In a magnetic stirrer, a small motor turns two disc magnets, 8 mm across and 3 thick, under a closed top. They drag round a loose stir bar, 20 mm long, in the beaker above. Please design what holds the magnets on the shaft.

Heights count from the motor's face. The shaft is plain, 2 mm thick, and ends at 6 mm. The rotor runs in a round cup with a radius of 15 mm and a floor at 2 mm. The underside of the top is at 7.2 mm, and the stir bar's lowest point at 14.7. The cup's wall has one 3 mm hole, centred at 4.4 mm, for a tool.

It turns at up to 1,000 rpm, indoors and dry. The grip on the shaft must not shake loose, but must come undone for service. 20 a year.

The magnets should sit under the bar's ends and as high as possible. I put them 16 mm apart, in pockets open at the top, so that nothing but air lies between them and the cover. The carrier is a slot shape of 28 x 14 x 4 mm. In the cup it has 1 mm of room at its ends, 0.4 below and 0.8 above.

PETG is non-magnetic, and a solid print is strong enough: at 1,000 rpm a magnet of about 1.1 g pulls outward with only 0.1 N. Glue holds it in its 8.4 mm pocket, one magnet with north up and the other with south. Both pockets have flat, closed floors, 1 mm thick, and the cone that chamfers each mouth is only 0.4 mm high. A full 90-degree countersink would run on through the floor and leave a hole there, 3.2 mm across at the top and 1.2 at the bottom, and glue could run through it into the 0.4 mm of room below.

The bore is reamed for the 2 mm shaft. A 2 mm set screw comes in from the side, between the magnets, at the height of the cup's hole. Its pilot is 1.7 mm, so the screw forms its own tight thread and doesn't shake loose.

CAD program (FreeCAD, mm):

```python
"""Magnet carrier. Its underside is at z = 0, which lies 2.4 mm above the motor's face."""

import FreeCAD as App
import Part
from FreeCAD import Vector

LEAD_IN = 0.4  # chamfer at the pockets and round the underside
SHAFT_D = 2
CARRIER_L = 28
CARRIER_W = 14
CARRIER_T = 4
SET_SCREW_PILOT = 1.7
MAGNET_T = 3
MAGNET_SPAN = 16
MAGNET_POCKET = 8.4
SET_SCREW = Vector(0, -CARRIER_W / 2, CARRIER_T / 2)  # on the carrier

r = CARRIER_W / 2
x = CARRIER_L / 2 - r  # centre of the round ends
outline = Part.Wire([
    Part.LineSegment(Vector(-x, -r, 0), Vector(x, -r, 0)).toShape(),
    Part.Arc(Vector(x, -r, 0), Vector(x + r, 0, 0), Vector(x, r, 0)).toShape(),
    Part.LineSegment(Vector(x, r, 0), Vector(-x, r, 0)).toShape(),
    Part.Arc(Vector(-x, r, 0), Vector(-x - r, 0, 0), Vector(-x, -r, 0)).toShape(),
])
carrier = Part.Face(outline).extrude(Vector(0, 0, CARRIER_T))
carrier = carrier.makeChamfer(LEAD_IN, [e for e in carrier.Edges if e.CenterOfMass.z < 0.01])

carrier = carrier.cut(Part.makeCylinder(SHAFT_D / 2, CARRIER_T))
carrier = carrier.cut(Part.makeCone(SHAFT_D / 2 + 0.3, SHAFT_D / 2, 0.3))

for px in (-MAGNET_SPAN / 2, MAGNET_SPAN / 2):
    carrier = carrier.cut(Part.makeCylinder(MAGNET_POCKET / 2, MAGNET_T, Vector(px, 0, CARRIER_T - MAGNET_T)))
    # the lead-in is a short cone, because a full countersink would pierce the floor and let glue through
    carrier = carrier.cut(Part.makeCone(MAGNET_POCKET / 2, MAGNET_POCKET / 2 + LEAD_IN, LEAD_IN, Vector(px, 0, CARRIER_T - LEAD_IN)))

# the set screw forms its own thread, which keeps it from shaking loose
carrier = carrier.cut(Part.makeCylinder(SET_SCREW_PILOT / 2, CARRIER_W / 2, SET_SCREW, Vector(0, 1, 0)))

result = carrier
Part.show(result)
```
